In a server power supply the 40 x 40 x 28 mm fan is as tall as the case, so floor and lid each have an opening around it, at least 42.3 mm wide and 29.6 mm long. The floor's opening also takes away the bend and the lowest 2.6 mm of the side wall next to the fan. Both openings must be closed, so that air does not leak around the fan's barrel between its square end flanges. The fan's flat sides are nearly level with the sheet, and the two closures together may add no more than 0.4 mm to the height. They slide past the bay's metal when the unit is swapped, and must be flame-retardant. That makes 200,000 pieces a year.

Only a film is thin enough: two layers of 0.1 mm use half of the 0.4 mm allowed. Flame-retardant polycarbonate with an adhesive back sticks to the flat edges of the fan's two flanges and spans the 18 mm between them.

The piece is a plain rectangle of 41.9 x 29.2 mm. That leaves at least 0.2 mm to the opening all round, so it lies down without riding up on the sheet, and it still overlaps the 40 x 28 mm fan. The corners have a 0.5 mm radius. With no holes and no handed shape, one kiss-cut part serves above and below.

The flat film does not close the cut in the side wall: alone, it leaves a slot about 2.5 mm high and 29.6 mm long above the lower film, and air leaks through it into the 1.9 mm gap between fan and wall and on into the case. So a strip of soft flame-retardant foam tape, 40 x 6 mm and 2.5 mm thick, is stuck on the wall side of the fan's rear flange before fan and panel slide into the case. Above the slot the wall presses it to 1.9 mm; at the slot, where nothing presses it, it stays 0.4 mm inside the outer face of the 1 mm wall and so clear of the bay. The flange is 5 mm thick and ends 0.6 mm before the slot does. The strip starts level with the flange's front edge and stands out 1 mm behind it, so it meets the slot's end and is pushed back 0.4 mm there. One strip per unit makes 100,000 a year.

The model, in CadQuery, is of the film; the foam strip is bought tape, cut to length:

```python
"""Fan film."""

import cadquery as cq

WIDTH = 76
FAN, FAN_DEPTH, FILM = 40, 28, 0.1
BASE_T = 1
PANEL_T = 1
SIDE = WIDTH / 2
INSIDE = SIDE - BASE_T
CORNER = 0.5
FAN_X = 15.1
BAY_X, BAY_Y = FAN_X - FAN / 2 - 0.4, PANEL_T + FAN_DEPTH + 0.6  # cut-outs for the fan in floor and cover
FILM_SIZE = (INSIDE - BAY_X - 0.4, BAY_Y - 0.4)  # one film over the fan; a second under it; foam tape on the fan seals the gap to the wall


def make_sheet(width, length, thickness, radius=1):
    """A die-cut film or label."""
    return (
        cq.Workplane("XY")
        .rect(width, length)
        .extrude(thickness)
        .edges("|Z")
        .fillet(radius)
    )


result = make_sheet(*FILM_SIZE, FILM, CORNER)
```
